This panel closes the left flank of a small toy car and carries its charging board. From the wheel axle (x to the rear, y up, z outward), the shells leave a round-ended opening 52.8 x 24.8 mm centred at (-16, 4.3); their inner seat is at z = 15.55 and the flank at z = 17. A bearing tube, 4.2 mm across with three small crush ribs, stands on the axle from a shoulder at z = 15.4 to z = 23.8, inside a hollow wheel that must be guarded from hair. The wheel's hub boss, also 4.2 mm across, turns with the axle and starts at z = 24.4, with 0.2 mm of end float each way. A 2.95 mm peg at (-11.9, 0) ends at z = 15.7. The board's outer face is at z = 10.5, with 1.7 x 5 mm screws at (-35.5, 12.1) and (-35.5, -3.5). Its upright USB-C socket, 8.94 x 3.26 mm, is centred at (-34.4, 4.3). A soft pad, 16.2 x 11.4 mm with 5 mm corners, covers the area round (-30.3, 4.3), and its hollow key passes inward behind x = -29.8. We need 200,000 a year.

The panel must hold itself in the opening, guard the axle and locate the socket, so one ABS moulding does all three. The wall is 1.6 mm. A flange 0.9 mm thick reaches 0.9 mm behind the shells' edge, so the closed shells trap it.

A collar about 7 mm across runs out to z = 25.4, round the bearing tube and the tip of the hub's boss. It grips the tube's ribs and keeps hair off the axle. If it ended with the tube, it would stop 0.6 mm short of the boss, and hair could wind onto the bare axle in that gap. Beyond z = 23.8 its bore therefore widens to 5 mm, and it laps 1 mm over the boss, or 0.8 mm with the wheel at the outer end of its float, with 0.4 mm of clearance all round. Its wall is 0.9 mm there. A short ring with a 3.1 mm bore drops over the peg and stops the panel turning about the collar.

Two 3.5 mm bosses reach in to the board, with 1.35 mm pilot holes 4.8 mm deep; 1.4 mm of plastic stays between hole and grooves. The socket gets a slot 0.3 mm larger than itself, and the key a separate opening. The pad lies in a 0.4 mm recess, which locates its edge. Slanted grooves 0.3 mm deep cover the rest of the face and leave 1.3 mm of wall, but 0.9 mm over the ring's bore, which sinks 0.4 mm into the wall from behind.

The model, in CadQuery:

```python
"""Left panel."""

import math
import cadquery as cq

draft, least_draft = 1, 0.6
wall = 1.6
thin = 1.1                      # walls of inner pieces
gap = 0.1
small_l = 5
small_pilot_d = 1.35
small_boss_d = 3.5
flank = 17
panel_front, panel_rear, panel_z, panel_r = -30, -2, 4.3, 12.4
seat_y, flange_w, flange_t, seat_bevel = 15.55, 1, 0.9, 0.5
groove_pitch, groove_w, groove_depth, groove_angle, groove_border = 1.25, 0.6, 0.3, -55, 0.7
collar_d = 7
collar_bore = 4.5
collar_end, lap_bore = 25.4, 5  # beyond the bearing tube, the collar laps over the hub's turning boss
clock_l, clock_sunk = 0.95, 0.4                 # ring that clocks the panel on the peg, and how far its bore sinks into the wall
pad_x = -30.3
pad_l = 16.2
pad_h = 11.4
pad_r = 5
pad_sunk = 0.4
usb_x = -34.4
flap_x = -29.8
usb_l, usb_w, usb_h = 8.94, 3.26, 6.5           # USB Type-C receptacle
module = 0.4
first_teeth = (27, 9)
second_teeth = (27, 10)
output_teeth = 30
second_angle = 36
pin_boss_d = 3
bearing_end = 23.8
side_screws = [(-35.5, panel_z + z) for z in (-7.8, 7.8)]


def polar(r, angle):
    return cq.Vector(r * math.cos(math.radians(angle)), r * math.sin(math.radians(angle)), 0)


def centres(a, b):
    return module * (a + b) / 2


second_at = polar(centres(second_teeth[1], output_teeth), 180 - second_angle)
first_x = second_at.x - math.sqrt(centres(first_teeth[1], second_teeth[0]) ** 2 - second_at.y ** 2)
flange_face = seat_y - gap / 2
flange_back = flange_face - flange_t
panel_back = flank - wall
side_face = flank - usb_h


def post(x, y, root, tip, d, taper=least_draft):
    """A boss, pin or hole from root to tip; it is d across at the tip and widens toward the root."""
    length = abs(tip - root)
    start, way = cq.Vector(x, y, root), cq.Vector(0, 0, tip - root)
    if taper:
        root_r = d / 2 + length * math.tan(math.radians(taper))
        solid = cq.Solid.makeCone(root_r, d / 2, length, start, way)
    else:
        solid = cq.Solid.makeCylinder(d / 2, length, start, way)
    return cq.Workplane(obj=solid)


def bore(x, y, mouth, end, d, lead=0.25, taper=0):
    """A hole along z with a lead-in at its mouth."""
    lead_end = mouth + math.copysign(lead, end - mouth)
    return post(x, y, mouth, end, d, taper).union(post(x, y, mouth, lead_end, d, 45))


def slot(x, y, length, width, root, tip, angle=0):
    """A round-ended prism along z."""
    return (
        cq.Workplane("XY", origin=(x, y, root))
        .slot2D(length, width, angle)
        .extrude(tip - root)
    )


def pad_prism(grow, root, tip):
    """The pad's outline."""
    return (
        cq.Workplane("XY", origin=(pad_x, panel_z, root))
        .rect(pad_l + 2 * grow, pad_h + 2 * grow)
        .extrude(tip - root)
        .edges("|Z")
        .fillet(pad_r + grow)
    )


def panel_blank():
    """A ribbed side panel with its flange and axle collar."""
    middle, length = (panel_front + panel_rear) / 2, panel_rear - panel_front
    span = lambda r: (length + 2 * r, 2 * r)
    groove_end = flank - groove_depth
    grooves = (
        cq.Workplane("XY")
        .rarray(1, groove_pitch, 1, 41)
        .rect(60, groove_w)
        .extrude(-groove_depth)
        .rotate((0, 0, 0), (0, 0, 1), groove_angle)
        .translate((middle, panel_z, flank))
        .intersect(slot(middle, panel_z, *span(panel_r - gap - groove_border), flank, groove_end))
        .cut(post(0, 0, flank, groove_end, collar_d + 2 * groove_border, 0))
        .cut(pad_prism(groove_border, flank, groove_end))
    )
    return (
        slot(middle, panel_z, *span(panel_r + flange_w - gap), flange_back, flange_face)
        .edges(">Z")
        .chamfer(seat_bevel - gap)
        .union(slot(middle, panel_z, *span(panel_r - gap), flange_face, flank))
        .cut(slot(middle, panel_z, *span(panel_r - 1.2), flange_back, panel_back))
        .cut(grooves)
        .union(post(0, 0, flank, collar_end, collar_d - 0.2, draft))
        .cut(bore(0, 0, panel_back, bearing_end, collar_bore, 0.45, draft))
        .cut(post(0, 0, collar_end, bearing_end, lap_bore))
        # The ring that goes over the peg
        .union(post(first_x, 0, panel_back, panel_back - clock_l, pin_boss_d + gap + 2 * thin))
        .cut(bore(first_x, 0, panel_back - clock_l, panel_back + clock_sunk, pin_boss_d + gap))
    )


panel = panel_blank().cut(pad_prism(gap, flank, flank - pad_sunk))

# Openings for the USB-C socket, and for the key and its lights
behind_flap = (
    cq.Workplane("XY", origin=(flap_x - gap, panel_z, panel_back))
    .box(2 * pad_l, 2 * pad_h, 2 * wall, centered=(False, True, False))
)
panel = (
    panel
    .cut(slot(usb_x, panel_z, usb_l + 0.3, usb_w + 0.3, panel_back, flank, 90))
    .cut(pad_prism(gap, panel_back, flank).intersect(behind_flap))
)

for x, y in side_screws:
    panel = (
        panel
        .union(post(x, y, panel_back, side_face, small_boss_d))
        .cut(bore(x, y, side_face, side_face + small_l - 0.2, small_pilot_d))
    )

result = panel
```
